A barometer's large pointer sits on a thin steel spindle that hardly reaches through the dial. This piece joins the two and lifts the pointer clear of two smaller ones. Measured from the dial's front:

- the spindle tapers by 1 in 10 on diameter, from 1 mm at 0.75 mm, and ends at 3.0 mm;
- the back of the pointer must stand at 5.3 mm. The pointer is 0.3 mm aluminium sheet with a 3 mm hole and a 6 mm eye, and must be fixed for good;
- the dial's hole is 3.5 mm, and the spindle rises and falls by some tenths of a millimetre;
- a third pointer turns in front. Its rivet is 13.3 mm off over this piece, but it dips to 7.7 mm at its tip, 61 mm out.

The maker presses the piece on at a chosen angle with about 5 N. The spindle turns with only some thousandths of a N mm, so every gram on it counts. The front is seen through the window. 50,000 a year.

Weight on the spindle is friction in its bearings, so this piece is aluminium 5052. It weighs about 0.1 g; in brass it would be three times that.

The spindle ends 2.3 mm short of the pointer's plane, so a slim pipe, 2.2 mm across, reaches back 4.3 mm from the pointer. It stops 1 mm in front of the dial, clear of the spindle's small rise and fall. Its bore starts at 0.975 mm and narrows by 1 in 10, like the spindle, so a light push wedges it at any angle. The mouth is as wide as the spindle is thick 1 mm from the dial, which sets the pointer at 5.3 mm. A mouth of 0.96 mm would wedge too soon, and the pointer would stand at 5.45 mm, 0.15 mm too far out. The bore is 2.6 mm deep, more than the spindle fills, so the end never bottoms before the taper grips. It is blind, which leaves a closed, polished head in front.

The head is 5 mm across and 0.9 mm high. The pointer sits on a 3 mm seat behind it, and metal staked out to 3.6 mm holds it there. The blank is cold headed.

CAD program (CadQuery, mm):

```python
"""Pressure hub. z = 0 is the pointer's front, 5.6 mm in front of the dial; z points to the viewer."""

import cadquery as cq

HAND_T = 0.3
SEAT_D, PEEN_D, PEEN_H, PIPE_D = 3, 3.6, 0.25, 2.2  # the pointer's seat, the staked rim behind it, and the pipe
TAPER = 0.1
HUB_BORE = 0.975  # the mouth, as wide as the spindle is thick 1 mm from the dial
CAP_H = 0.9
PRESSURE_HUB = (5, CAP_H, HAND_T, 4.3, HUB_BORE, 2.6, TAPER)


def staked(head_d, head_h, grip, pipe_l, bore, depth, taper):
    """The hub: its head stands on z = 0, and its seat is peened over behind a sheet of thickness grip."""
    hub = (
        cq.Workplane("XY")
        .circle(head_d / 2)
        .extrude(head_h)
        .faces(">Z")
        .edges()
        .fillet(0.25)
        .faces("<Z")
        .workplane()
        .circle(SEAT_D / 2)
        .extrude(grip)
        .faces("<Z")
        .workplane()
        .circle(PEEN_D / 2)
        .extrude(PEEN_H)
        .faces("<Z")
        .workplane()
        .circle(PIPE_D / 2)
        .extrude(pipe_l - PEEN_H)
    )
    mouth = (
        cq.Workplane("XZ", origin=(0, 0, -grip - pipe_l))
        .polyline([(0, 0), (bore / 2, 0), ((bore - taper * depth) / 2, depth), (0, depth)])
        .close()
        .revolve(360, (0, 0), (0, 1))
    )
    return hub.cut(mouth)


result = staked(*PRESSURE_HUB)
```
